The last gear of a mini servo is also its output shaft: it carries the horn and turns the angle sensor, at up to 0.37 N m with 37 N sideways at the horn. From the wheel's underside (z 0), it runs in bearings of 6 mm bore (z 4.65 to 7.15) and 4 mm bore (z −8.75 to −6.25), and is driven 22:9 by a PBT pinion of 9 teeth, module 0.55, shift 0.05, at 8.55 mm; below z −0.3 other wheels come within 2.38 mm of its axis on that side. The horn needs a 25-tooth spline, 5.9 across, from z 7.95 to 11.15, and a 2.6 mm self-tapping screw; the sensor's 2 mm shaft, 1.2 across flats, ends at z −5.85, and stops on a deck at z −6.2, 2.55 high and starting 3.5 mm out, must catch the gear at ±95°. Yearly need: 50,000, greased.

One moulding in PA6-GF30 combines wheel, shaft, spline and stop, so no joint has to carry the 0.37 N m. The teeth take 0.37 / 0.00607 = 61 N over a 4.4 mm face; their roots are fully rounded. They remain the weakest place, and stall strength is to be tested.

Both journals slip into their bearings with 0.01 mm play, and a shoulder faces each inner ring with 0.1 mm end play in all. The hub is about 4.4 mm thick, because the neighbouring wheels leave just under 0.2 mm beside it. A fin, 2.2 mm wide and reaching 5.2 mm, runs down the free side of the hub to meet the stops.

The horn screw's 2.1 mm hole goes 14 mm deep, which also cores out the wheel's thick middle. The sensor's slot has a wide lead-in and four small ribs that grip the flats by 0.08 mm, so the sensor has no play.

The model, in CadQuery:

```python
"""Output gear."""

import math
import cadquery as cq

DRAFT = 0.5
WALL = 0.85
LEAD_IN = 0.25
EDGE_R = 0.3
FINE_R = 0.15
Z_BOSS = 29
PRESSURE_ANGLE, BACKLASH = 20, 0.06  # the teeth are thinned for it; the centres are not spread
OUTPUT_WHEEL = (0.55, 22, 6.42, 5.31)  # module, count, tip and root; tip and root are radii
FIRST_FACE, SECOND_FACE, THIRD_FACE, OUTPUT_FACE = 0.8, 1.7, 2.6, 4.4
GAP = 0.2  # between mouldings that pass each other
WHEEL_GAP = 0.3
SEAT_PLAY = 0.01
FIT = 0.1
Z_DECK_UNDER = 14
Z_DECK = Z_DECK_UNDER + WALL
Z_FIRST = Z_DECK + GAP
Z_SECOND = Z_FIRST + FIRST_FACE + WHEEL_GAP
Z_THIRD = Z_SECOND + SECOND_FACE + WHEEL_GAP
Z_OUTPUT = Z_THIRD + THIRD_FACE + WHEEL_GAP
SPLINE_TEETH, SPLINE_D, SPLINE_ROOT_D, SPLINE_END_R, Z_SPLINE_END = 25, 5.9, 5.5, 0.8, 32.2
SPLINE_FOOT, SPLINE_LAND = 0.42, 0.12  # half a tooth's width at its foot and its tip, in pitches
HORN_HOLE_D, HORN_HOLE_DEPTH = 2.1, 14  # for a 2.6 self-tapping horn screw; it goes on down to core wheel and hub
UPPER_BEARING, LOWER_BEARING = (6, 10, 2.5), (4, 7, 2.5)  # bore, outside, width
SHOULDER_D = 6.7
HUB_D = 4.4
Z_SEAT, Z_LOWER_SEAT, SHAFT_FLOAT = 28.2, 12.3, 0.1  # the shaft's end play keeps the case screws' force off the balls
Z_UPPER_BEARING = Z_SEAT - UPPER_BEARING[2]
LUG_R = 5.2
LUG_W = 2.2
SLIP = 0.02
POT_SHAFT_D = 2
POT_FLATS = 1.2
SLOT_GRIP, SLOT_RIB_R, SLOT_RIB_L = 0.08, 0.15, 1.5  # fine crush ribs at the closed end of the output gear's slot, across the shaft's flats
Z_POT_SHAFT_END = 15.2
TAPER = math.tan(math.radians(DRAFT))


def level(z):
    return cq.Workplane("XY", origin=(0, 0, z))


def polar(radius, angle):
    return radius * math.cos(angle), radius * math.sin(angle)


def teeth(wheel):
    """Outline of involute teeth with fully rounded roots and radial feet: a gap points along x."""
    module, count, tip, root = wheel
    alpha, step = math.radians(PRESSURE_ANGLE), 2 * math.pi / count
    base = module * count / 2 * math.cos(alpha)

    def roll(radius):
        return math.sqrt(max(radius ** 2 - base ** 2, 0))

    def half(radius):  # half a tooth, as an angle; under the base circle the flank is radial
        at_base = (math.pi / 2 - BACKLASH / 2 / module) / count + math.tan(alpha) - alpha
        return at_base - roll(radius) / base + math.atan(roll(radius) / base)

    gap = step / 2 - half(base)
    foot = root / (1 - math.sin(gap)) * math.cos(gap)  # the root's round touches the root circle and both flanks
    flank = [math.hypot(base, roll(tip) * (k / 6) ** 0.7) for k in range(7)]
    plan = cq.Workplane("XY").moveTo(*polar(foot, step / 2 - half(foot)))
    for k in range(count):
        at = (k + 0.5) * step
        rise = [polar(r, at - half(r)) for r in flank]
        fall = [polar(r, at + half(r)) for r in reversed(flank)]
        plan = (
            plan.lineTo(*rise[0])
            .spline(rise[1:], includeCurrent=True)
            .lineTo(*fall[0])
            .spline(fall[1:], includeCurrent=True)
            .lineTo(*polar(foot, at + half(foot)))
            .threePointArc(polar(root, at + step / 2), polar(foot, at + step - half(foot)))
        )
    return plan.close()


def turned(*points):
    """A body of revolution about the Z axis, from (radius, height) points."""
    return cq.Workplane("XZ").polyline(points).close().revolve(360, (0, 0), (0, 1))


z_shoulder, z_spline, z_end = Z_UPPER_BEARING - SHAFT_FLOAT - Z_OUTPUT, Z_BOSS - Z_OUTPUT, Z_SPLINE_END - Z_OUTPUT
z_foot, z_hub, z_journal = Z_LOWER_SEAT - Z_OUTPUT, Z_LOWER_SEAT + LOWER_BEARING[2] - Z_OUTPUT, Z_SEAT - Z_OUTPUT
upper_r, lower_r = ((bearing[0] - SEAT_PLAY) / 2 for bearing in (UPPER_BEARING, LOWER_BEARING))
neck_r, hub_r, hole_r, step = SPLINE_D / 2 + SLIP, HUB_D / 2 - z_hub * TAPER, HORN_HOLE_D / 2, 2 * math.pi / SPLINE_TEETH

tooth = ((SPLINE_ROOT_D, -SPLINE_FOOT), (SPLINE_D, -SPLINE_LAND), (SPLINE_D, SPLINE_LAND), (SPLINE_ROOT_D, SPLINE_FOOT))
blank = level(0).circle(neck_r).extrude(z_end).faces(">Z").edges().fillet(SPLINE_END_R)
spline = (
    level(z_spline)
    .polyline([polar(d / 2, (k + part) * step) for k in range(SPLINE_TEETH) for d, part in tooth])
    .close()
    .extrude(z_end - z_spline)
    .intersect(blank)
)

# The slot drives the potentiometer
z_slot_end = Z_POT_SHAFT_END + WHEEL_GAP - Z_OUTPUT
slot_depth = z_slot_end - z_foot
# ribs grip the shaft's flats, and let it find its place along them
ribs = (
    level(z_slot_end)
    .rarray(POT_FLATS, POT_FLATS - SLOT_GRIP + 2 * SLOT_RIB_R, 2, 2)
    .circle(SLOT_RIB_R)
    .extrude(-SLOT_RIB_L)
)
# lead-in
mouth = (
    cq.Sketch()
    .rect(POT_SHAFT_D + GAP + 2 * EDGE_R, POT_FLATS + 2 * EDGE_R)
    .vertices()
    .fillet(2 * EDGE_R)
    .reset()
)
slot = (
    level(z_foot)
    .circle((POT_SHAFT_D + GAP) / 2)
    .extrude(slot_depth)
    .intersect(level(z_foot).rect(2 * POT_SHAFT_D, POT_FLATS + FIT).extrude(slot_depth))
    .cut(ribs)
    .union(level(z_foot).placeSketch(mouth).extrude(2 * EDGE_R, taper=30))
)

# Journal and shoulder for each bearing
upper_shaft = turned(
    (0, OUTPUT_FACE), (SHOULDER_D / 2, OUTPUT_FACE), (SHOULDER_D / 2, z_shoulder), (upper_r, z_shoulder), (upper_r, z_journal),
    (neck_r, z_journal + LEAD_IN), (neck_r, z_spline), (0, z_spline),
)
lower_shaft = turned(
    (0, z_foot), (lower_r - LEAD_IN, z_foot), (lower_r, z_foot + LEAD_IN), (lower_r, z_hub), (HUB_D / 2, z_hub),
    (hub_r, -FINE_R), (hub_r + FINE_R, 0), (0, 0),
)
# stop lug
lug = level(0).center(-LUG_R / 2, 0).rect(LUG_R, LUG_W).extrude(Z_DECK + WHEEL_GAP - Z_OUTPUT, taper=DRAFT)
# for the horn's screw
horn_hole = turned(
    (0, z_end), (hole_r + EDGE_R, z_end), (hole_r, z_end - EDGE_R), (hole_r - HORN_HOLE_DEPTH * TAPER, z_end - HORN_HOLE_DEPTH),
    (0, z_end - HORN_HOLE_DEPTH),
)

result = (
    teeth(OUTPUT_WHEEL)
    .extrude(OUTPUT_FACE)
    .union(upper_shaft)
    .union(lower_shaft)
    .union(spline)
    .union(lug)
    .cut(horn_hole)
    .cut(slot)
)
```
